This is the right-hand wall of the frame of a motorised leg cycle; 20 are needed a year. Heights are from the floor, x is from the crank axis toward the user, and depths are outward from the plate's inner face.

- Crank axis: 327 mm high. A gear frame bolts to the inner face with four M6 bolts on a 95 mm square, its top turned 18.5° away from the user. A housing 75 mm across its corners passes outward there.
- Two 3 mm webs join the plate along slopes of 61°. Their outer faces are tangent to a 77 mm radius about the crank axis. Their 24 mm tabs are centred 164 and 216 mm (front), and 137 and 283 mm (rear), down from the tangent points.
- Floor bars, 46 mm wide and 16 mm deep, slide in from the ends at x = ±235, tops at 33.2 mm. Each is held by an M6 pin 20 mm out, through a bush that reaches 0.2 mm below the bar's legs.
- A motor lead needs an M4 clip near x = 55, height 37.
- Load: 1.25 kN down at the crank axis.
- Crank arms pass 25 mm out, above 200 mm.
- Dry indoor use; hands touch the edges.

The plate joins a crank axis to two widely spaced bars, so an A-shape in sheet does the job. I use 3 mm 5052-H32, which welds well and folds at a 3 mm radius. Laser cutting places every hole and notch in one flat blank.

Windows leave struts about 30 mm wide. Each leg takes 625 / sin 61° = 715 N. Even if one strip carried all of it, at a notch where 30 mm is left, that is only 8 MPa.

The central hole is 78 mm, 1.5 mm clear of the housing's corners all round. The bolt holes are 6.6 mm. Notches 24.5 mm long and 3 mm deep take the web tabs, so the webs lie flush with the sloping edges.

A flange folded outward reaches 29 mm from the inner face. It lies under the floor bars and has 8.7 mm holes for clinch nuts, which give the pins a steel thread. Above it, each end is slotted so that a bar slides between flange and wall. Bar and bush are 16.2 mm high together, and a slot of just that height would leave nothing for sliding or for the fold's error of some 0.2 mm. So the slot is 16.35 mm high, give or take 0.05 mm: the blank is cut with 0.2 mm left on the slot's upper edge, which is filed to size after folding. All cut edges are brushed for the hands.

The model, in CadQuery:

```python
"""Right side plate."""

import math
import cadquery as cq

SIDES = (-1, 1)
CLEAR = {3: 3.4, 4: 4.5, 5: 5.5, 6: 6.6}  # ISO 273 clearance holes
SHEET, BEND_R = 3, 3
HALF_GAP = 40
AXIS_Z, HEAD_R, SLOPE = 327, 77, 61
HUB_HOLE = 78
HEAD_TILT, HEAD_BOLTS = 18.5, 95
WINDOW_R = 5
BIG_WINDOW_HALF, BIG_WINDOW_Z, BIG_WINDOW_SLOPE, BIG_WINDOW_TOP_R = 180, 61, 47, 25
SMALL_WINDOW = [(108, 184), (129, 184), (86, 262), (39, 262)]
FLANGE_Y, FLANGE_END = 69, 251
FLANGE_HOLES, FLANGE_HOLE_Y = [(58, 5), (199, 3.5)], 58  # x and diameter
NOTCH_X, NOTCH_MOUTH, NOTCH_Y, NOTCH_R = 161, 30, 49, 8
FRONT_TOP, FRONT_WEB, TAB, TAB_PLAY = 152, 76, 24, 0.25  # down the sloping edge from the head
REAR_TOP = 125
REAR_WEB = 170
WEB_TOP = {-1: FRONT_TOP, 1: REAR_TOP}
CLIP_X, CLIP_Z = 55, 37
BAR_X = 235
BAR_W = 46
SLOT_SPARE = 0.6
BAR_H = 16  # legs long enough for the brake's die and the pedal load
PIN_Y = 60
CLINCH = (8.7, 0.9, 11, 4)  # M6 self-clinching nut under the flange: shank and body
BUSH_PROUD = 0.2  # of the bar's legs: the pin's thread clamps bar and bush to the flange
SLOT_PLAY = 0.15  # over the bar; the blank leaves 0.2 on this edge, to be filed to size after folding
FOOT_H = 25
FOOT_NUT = 5.2
BAR_TOP = FOOT_H + FOOT_NUT + SHEET
FLANGE_TOP = BAR_TOP - BAR_H - BUSH_PROUD
SLOT_END = BAR_X - BAR_W / 2 - SLOT_SPARE
SLOT_TOP = BAR_TOP + SLOT_PLAY


def sin(degrees):
    return math.sin(math.radians(degrees))


def cos(degrees):
    return math.cos(math.radians(degrees))


def tan(degrees):
    return math.tan(math.radians(degrees))


def on_edge(end, down):
    """A point (x, z) on the frame's front (-1) or rear (1) edge."""
    return end * (HEAD_R * sin(SLOPE) + down * cos(SLOPE)), AXIS_Z + HEAD_R * cos(SLOPE) - down * sin(SLOPE)


def make_wall():
    """The upright part of a side plate, down to the start of its bend."""
    tip = on_edge(1, (on_edge(1, 0)[1] - SLOT_TOP) / sin(SLOPE))[0]
    half = [(tip, SLOT_TOP), (SLOT_END, SLOT_TOP), (SLOT_END, FLANGE_TOP + BEND_R)]
    wall = (
        cq.Workplane("XZ")
        .moveTo(*on_edge(-1, 0))
        .threePointArc((0, AXIS_Z + HEAD_R), on_edge(1, 0))
        .polyline(half + [(-x, z) for x, z in reversed(half)], includeCurrent=True)
        .close()
        .extrude(-SHEET)
        .edges("<X or >X")
        .fillet(1)
    )
    for end, length in ((-1, FRONT_WEB), (1, REAR_WEB)):  # notches for the webs' tabs
        for down in (WEB_TOP[end] + TAB / 2, WEB_TOP[end] + length - TAB / 2):
            x, z = on_edge(end, down)
            wall = wall.cut(
                cq.Workplane("XZ")
                .transformed(offset=(x, z, 0), rotate=(0, 0, -end * SLOPE))
                .rect(TAB + 2 * TAB_PLAY, 2 * SHEET)
                .extrude(-SHEET)
            )
    big = (
        cq.Workplane("XZ")
        .polyline([
            (-BIG_WINDOW_HALF, BIG_WINDOW_Z),
            (BIG_WINDOW_HALF, BIG_WINDOW_Z),
            (0, BIG_WINDOW_Z + BIG_WINDOW_HALF * tan(BIG_WINDOW_SLOPE)),
        ])
        .close()
        .extrude(-SHEET)
        .edges("|Y and <Z")
        .fillet(WINDOW_R / 2)
        .edges(">Z")
        .fillet(BIG_WINDOW_TOP_R)
    )
    small = cq.Workplane("XZ").polyline(SMALL_WINDOW).close().extrude(-SHEET).edges("|Y").fillet(WINDOW_R)
    wall = wall.cut(big).cut(small).cut(small.mirror("YZ"))

    hub = cq.Workplane("XZ").center(0, AXIS_Z).circle(HUB_HOLE / 2).extrude(-SHEET)
    bolts = (
        cq.Workplane("XZ")
        .transformed(offset=(0, AXIS_Z, 0), rotate=(0, 0, HEAD_TILT))
        .rarray(HEAD_BOLTS, HEAD_BOLTS, 2, 2)
        .circle(CLEAR[6] / 2)
        .extrude(-SHEET)
    )
    clip = cq.Workplane("XZ").center(CLIP_X, CLIP_Z).circle(CLEAR[4] / 2).extrude(-SHEET)
    return wall.cut(hub).cut(bolts).cut(clip)


def flange_plane():
    """The top of the flange; y is from the frame's middle plane, HALF_GAP inside the plate's inner face."""
    return cq.Workplane("XY", origin=(0, -HALF_GAP, FLANGE_TOP))


def make_flange():
    """The foot flange of a side plate, from the end of its bend."""
    root = HALF_GAP + SHEET + BEND_R
    flange = (
        flange_plane()
        .center(0, root)
        .rect(2 * FLANGE_END, FLANGE_Y - root, centered=(True, False))
        .extrude(-SHEET)
        .edges("|Z")
        .fillet(3)
    )
    mouth = NOTCH_MOUTH / 2
    floor = mouth - (FLANGE_Y - NOTCH_Y) / tan(78)
    notch = (
        flange_plane()
        .polyline([
            (NOTCH_X - mouth, FLANGE_Y),
            (NOTCH_X - floor, NOTCH_Y),
            (NOTCH_X + floor, NOTCH_Y),
            (NOTCH_X + mouth, FLANGE_Y),
        ])
        .close()
        .extrude(-SHEET)
        .edges("|Z and <Y")
        .fillet(NOTCH_R)
    )
    flange = flange.cut(notch).cut(notch.mirror("YZ"))
    for x, y, d in [(x, FLANGE_HOLE_Y, d) for x, d in FLANGE_HOLES] + [(BAR_X, PIN_Y, CLINCH[0])]:
        flange = flange.cut(
            flange_plane().pushPoints([(a * x, y) for a in SIDES]).circle(d / 2).extrude(-SHEET)
        )
    return flange


bend_y, bend_z = SHEET + BEND_R, FLANGE_TOP + BEND_R
outer = BEND_R + SHEET
bend = (
    cq.Workplane("YZ")
    .moveTo(bend_y - outer, bend_z)
    .threePointArc((bend_y - outer * cos(45), bend_z - outer * sin(45)), (bend_y, bend_z - outer))
    .lineTo(bend_y, bend_z - BEND_R)
    .threePointArc((bend_y - BEND_R * cos(45), bend_z - BEND_R * sin(45)), (bend_y - BEND_R, bend_z))
    .close()
    .extrude(SLOT_END, both=True)
)

result = make_wall().union(bend).union(make_flange())
```
